- Keeps a drone's opened arm from dropping. It must catch by itself as the arm comes up, and release by thumb.
- Datum: its pivot, a 3 mm dowel on the arm; x outward, z up. The bar's place is measured level, all others along and square to the arm.
- Catch point: a fixed level steel bar, 10 wide and 3 thick, whose slotted holes let it be set against the hook, 0.7 either way. Its inboard edge is at x = −17.1, its top at z = 1.0, with the arm 3° above level.
- Slot in the arm: 7.4 wide, floor at z = −4.
- Arm sleeve below the outer end: 32 across, top at z = −4.5.
- Spring: 5 outside, 16.6 free, 1.5 N/mm, standing at x = 15 on z = −6.3.
- Load: 35 N from the arm's weight, 105 N in a hard landing.
- Thumb force: 2 to 5 N.
- Outdoor use, 960 a year.

This is a flat lever, so its whole outline is milled in one plane from 7 mm thick 7075. That leaves 0.2 mm on each side in the slot.

- The hook drops 2.6 mm behind the bar with 0.08 mm of play. At 105 N it bears with 105 / (7 × 2.6) = 6 MPa.
- The nose is cut 3 degrees off the lever's line, so it sits level on the bar.
- A sloping underside rides up over the bar as the arm rises, and the spring snaps the hook down.
- The spring sits in a pocket 4.5 mm deep, which sets its length to 11.8 mm and its force to 7.2 N.
- The tail ends 43 mm from the pivot: 7.2 × 15 / 43 = 2.5 N to start, about 4 N to unhook.
- After 11.7 degrees the rounded corner below the pivot meets the slot's floor, before the tail can meet the sleeve at 14. The hook has then risen 3.5 mm, 0.9 mm clear of the bar.
- A heel over the slot's floor stops the lever when the arm is folded.

The part in CadQuery (millimetres):

```python
"""Latch. The origin is the pivot, x runs outward along the arm, and y is up, where the brief has z."""

from math import cos, radians, sin, tan
import cadquery as cq

DRILL_POINT = 118
HUB_T, HUB_Z, HUB_GAP = 2, 391.5, 50
HUB_FLOOR = HUB_Z + HUB_T
HUB_CEILING = HUB_FLOOR + HUB_GAP
HUB_TOP = HUB_CEILING + HUB_T
FINGER_R = 197
HINGE_R, HINGE_Z, DIHEDRAL = 206, 401, 3
AXIS_UP = 26
SLEEVE_D = 32
LATCH_AT = (0.5, 20.5)
LATCH_T = 7
LATCH_FLOOR = 16.5
LATCH_OPEN = 14
LATCH_TAIL = 43
DOWEL_D = 3
DOWEL_PLAY = 0.07
KEEPER, HOOK_PLAY, HOOK_DEPTH, LATCH_HEEL_GAP = (10, 36, 3), 0.08, 2.6, 0.3
SPRING_X = 15
SPRING_POCKET = 5.3
SPRING_HIGH = 26
LATCH_BOSS = 1


def turned(x, y, angle):
    c, s = cos(radians(angle)), sin(radians(angle))
    return x * c - y * s, x * s + y * c


def plate(corners, thickness):
    """A plate through corners (x, y, radius), centred on z = 0."""
    body = cq.Workplane("XY").polyline([c[:2] for c in corners]).close().extrude(thickness / 2, both=True)
    for x, y, r in corners:
        if r:
            body = body.edges("|Z").edges(cq.selectors.NearestToPointSelector((x, y, 0))).fillet(r)
    return body


def lathed(points):
    """A solid of revolution about z through points (radius, z)."""
    return cq.Workplane("XZ").polyline(points).close().revolve(360, (0, 0), (0, 1))


def point_height(d):
    return d / 2 / tan(radians(DRILL_POINT / 2))


def drilled(d, depth):
    """The room of a blind hole that goes down from z = 0 and ends in the drill's point."""
    return lathed([(0, 0), (d / 2, 0), (d / 2, -depth), (0, -depth - point_height(d))])


def latch_side():
    """The hook lever about its dowel: a ramp at the nose, a boss for the spring, a tail for the thumb, and a heel that stops it while the arm is folded."""
    pivot = turned(LATCH_AT[0], AXIS_UP + LATCH_AT[1], DIHEDRAL)
    face = FINGER_R - KEEPER[0] - HOOK_PLAY - HINGE_R - pivot[0]
    rest = HUB_TOP + KEEPER[2] - HINGE_Z - pivot[1]
    nose = [(-5.5, rest, 1.2), (face + 2.6, rest, 0), (face + 2.6, rest + 1.4, 1.2), (face, rest + 1.4, 1.2), (face, rest - HOOK_DEPTH, 0),
            (face - 1.5, rest - HOOK_DEPTH, 0), (face - 7.5, rest + 1.6, 1), (face - 3, rest + 6, 4)]
    stop = (LATCH_TAIL * sin(radians(LATCH_OPEN)) + SLEEVE_D / 2 - LATCH_AT[1]) / cos(radians(LATCH_OPEN))
    tail = [(2, 5, 10), (SPRING_X, 8.6, 10), (SPRING_X + 12, 7, 20), (LATCH_TAIL, stop + 2.6, 1), (LATCH_TAIL, stop, 0), (SPRING_X + 11, 3.6, 10),
            (SPRING_X + 4, LATCH_BOSS, 0), (SPRING_X - 8, LATCH_BOSS, 2), (3, -3.6, 2), (-5.5, LATCH_FLOOR - LATCH_AT[1] + LATCH_HEEL_GAP, 0.5)]
    return [*[(*turned(x, z, -DIHEDRAL), r) for x, z, r in nose], *tail]


LATCH_POCKET = SPRING_HIGH - LATCH_AT[1] - LATCH_BOSS

dowel_hole = cq.Workplane("XY").circle((DOWEL_D + DOWEL_PLAY) / 2).extrude(LATCH_T, both=True)
spring_hole = (
    drilled(SPRING_POCKET, LATCH_POCKET)
    .rotate((0, 0, 0), (1, 0, 0), 90)
    .translate((SPRING_X, LATCH_BOSS, 0))
)

result = plate(latch_side(), LATCH_T).cut(dowel_hole).cut(spring_hole)
```
